Design the front bumper of a 0.21 kg maze robot. Datum: the floor under the axle's middle.
- It must take a head-on touch at 0.4 m/s and spring back, without the wall reaching the sensor board.
- Sensor board: 131 mm wide, front edge 93.5 mm ahead, underside 7.4 mm high. Sensors hang below it, beginning 90.4 mm ahead at the middle and 69 mm ahead at their outer corners, 59 mm to each side.
- Mounting: on a deck 5.9 mm high. Two holders, shaped to suit the bumper, cover 28.5 to 40 mm from the centre line and 6 mm before and behind the axle. On each side two posts of 5 mm diameter stand on the deck, 34.5 mm from the centre line and 9 mm before and behind the axle.
- Tyres: 45 mm diameter, 41.5 to 62.5 mm from the centre line, axle 22.5 mm high. The bumper must never touch them.
- Outline: within 160 mm wide and 120 mm ahead.
- Indoor use, one a year.

The touch brings ½ × 0.21 × 0.4² = 17 mJ, which a long springy wire stores easily. I bend it from 1.3 mm spring steel. Lying on the deck, it tops out at 7.2 mm and so slides under the sensor board when pushed. Its front is 100.4 mm ahead, which gives 6.9 mm before a wall meets the board.

I estimate 1.26 N/mm, so the touch uses √(2 × 17/1.26) = 5.2 mm. The stiffness is to be tested, as the outermost sensors lie only about 5 mm behind the wire.

From the front arc the wire runs back along both flanks, 142 mm over all, and returns inwards ahead of the tyres with 3.7 mm of air. Each end runs straight along the deck 38 mm from the centre line, past the front post with 0.35 mm of air, then turns inwards for 8 mm. That hook stops the end from pulling out or rolling in its holder. The bends have a 2.6 mm radius, twice the wire.

CAD program (CadQuery, mm):

```python
"""Bumper. Springs back until the sensor board, or the floor, takes the blow.

The nose points to -y; z = 0 is the wire's axis, 6.55 above the floor.
"""

from math import cos, radians, sin, tan
import cadquery as cq

WIRE_D, WIRE_BEND_R = 1.3, 2.6
BUMPER_X, BUMPER_CORNER_Y, BUMPER_FLANK_Y, FLANK_R, FLANK_ANGLE = 70.5, -24.5, -48, 39, 46
RETURN_ANGLE, TAIL_ANGLE, TAIL_X, TAIL_Y = 7, 14, 38, -10
HOOK_X = 30  # each end turns inward under its clamp


def bent_line(path, points):
    """Continue the path from points[0] through the others, each corner bent to WIRE_BEND_R."""
    for before, corner, after in zip(points, points[1:], points[2:]):
        back, ahead = (before - corner).normalized(), (after - corner).normalized()
        reach = WIRE_BEND_R / tan(back.getAngle(ahead) / 2)
        start, end = corner + back * reach, corner + ahead * reach
        path = path.lineTo(start.x, start.y).tangentArcPoint((end.x, end.y), relative=False)
    return path.lineTo(points[-1].x, points[-1].y)


def bumper_path():
    flank = radians(FLANK_ANGLE)
    blend_x = BUMPER_X - FLANK_R * (1 - cos(flank))
    blend_y = BUMPER_FLANK_Y - FLANK_R * sin(flank)
    front_y = blend_y - blend_x / cos(flank) * (1 - sin(flank))
    corner, crook = cq.Vector(BUMPER_X, BUMPER_CORNER_Y), cq.Vector(TAIL_X, TAIL_Y)

    # the knee is where the return meets the tail
    return_dir = cq.Vector(-cos(radians(RETURN_ANGLE)), sin(radians(RETURN_ANGLE)))
    tail_dir = cq.Vector(-sin(radians(TAIL_ANGLE)), cos(radians(TAIL_ANGLE)))
    knee = corner + return_dir * ((crook - corner).cross(tail_dir).z / return_dir.cross(tail_dir).z)

    side = [
        cq.Vector(BUMPER_X, BUMPER_FLANK_Y),
        corner,
        knee,
        crook,
        cq.Vector(TAIL_X, 0),
        cq.Vector(HOOK_X, 0),
    ]
    other_side = [cq.Vector(-p.x, p.y) for p in reversed(side)]

    path = bent_line(cq.Workplane("XY").moveTo(-HOOK_X, 0), other_side)
    path = (
        path.tangentArcPoint((-blend_x, blend_y), relative=False)
        .threePointArc((0, front_y), (blend_x, blend_y))
        .tangentArcPoint((BUMPER_X, BUMPER_FLANK_Y), relative=False)
    )
    return bent_line(path, side).wire()


path = bumper_path()
d = WIRE_D

result = cq.Workplane("ZY", origin=(-HOOK_X, 0, 0)).circle(d / 2).sweep(path)
```
